Please draw the plate that joins the plastic mast roof of a sweeping robot to the steel post beneath it. There is one per machine, so 200 a year.

Everything is centred on the post, a 40 × 40 × 3 mm square steel tube that can be welded. The roof above is 4 mm thick ASA, with four 5.5 mm holes at ±32 mm across and ±22 mm along the machine. M5 × 12 screws with 1 mm washers come down through them, and there is no access for a nut. A rubber grommet in the middle of the roof hangs 3 mm below it, up to 18 mm in diameter, and passes a lamp lead into the tube. The cover leaves about 126 mm of width, shared with cable looms.

A lidar stands on the roof. A 500 N sideways pull on it acts 81 mm above the plate and 89 mm ahead of the post.

With no access for nuts, the plate itself must hold the threads. The screws reach 12 − 4 − 1 = 7 mm below the roof, so a 6 mm plate gives M5 its full thickness of thread. I laser-cut it from S235, tap it in a jig and weld it to the tube. The threads are masked when the post is powder coated.

It measures 84 × 64 mm, which leaves 10 mm from each thread's centre to the edges and about 21 mm beside it for the looms. The corners are rounded to 6 mm so that they do not chafe cables.

The sideways pull gives 500 N × 81 mm = 40 N m. Across the shorter 44 mm spacing that is about 460 N on each of two screws. The offset adds 45 N m of twist, about 290 N of shear on each of the four. Each also takes a quarter of the pull itself, 125 N, which brings the front two to about 370 N of shear. The tension and the shear are both light loads for M5.

A 20 mm hole in the middle clears the 18 mm grommet and opens into the tube's 34 mm bore for the lead.

The model, in CadQuery:

```python
"""Post cap. The post's axis stands at x = 0, y = 306, with y rearward; z runs up from the plate's underside, which lies on the tube."""

import cadquery as cq


def grid(us, vs):
    return [(u, v) for v in vs for u in us]


POST_Y = 306
ROOF_SCREWS = grid((-32, 32), (POST_Y - 22, POST_Y + 22))
POST_FOOT = (100, 84, 6)

cap = (
    cq.Workplane("XY")
    .center(0, POST_Y)
    .rect(84, 64)
    .extrude(POST_FOOT[2])
    .edges("|Z")
    .fillet(6)
)
screws = cq.Workplane("XY").pushPoints(ROOF_SCREWS).circle(5 / 2).extrude(POST_FOOT[2])
bore = cq.Workplane("XY").center(0, POST_Y).circle(20 / 2).extrude(POST_FOOT[2])

result = cap.cut(screws).cut(bore)
```
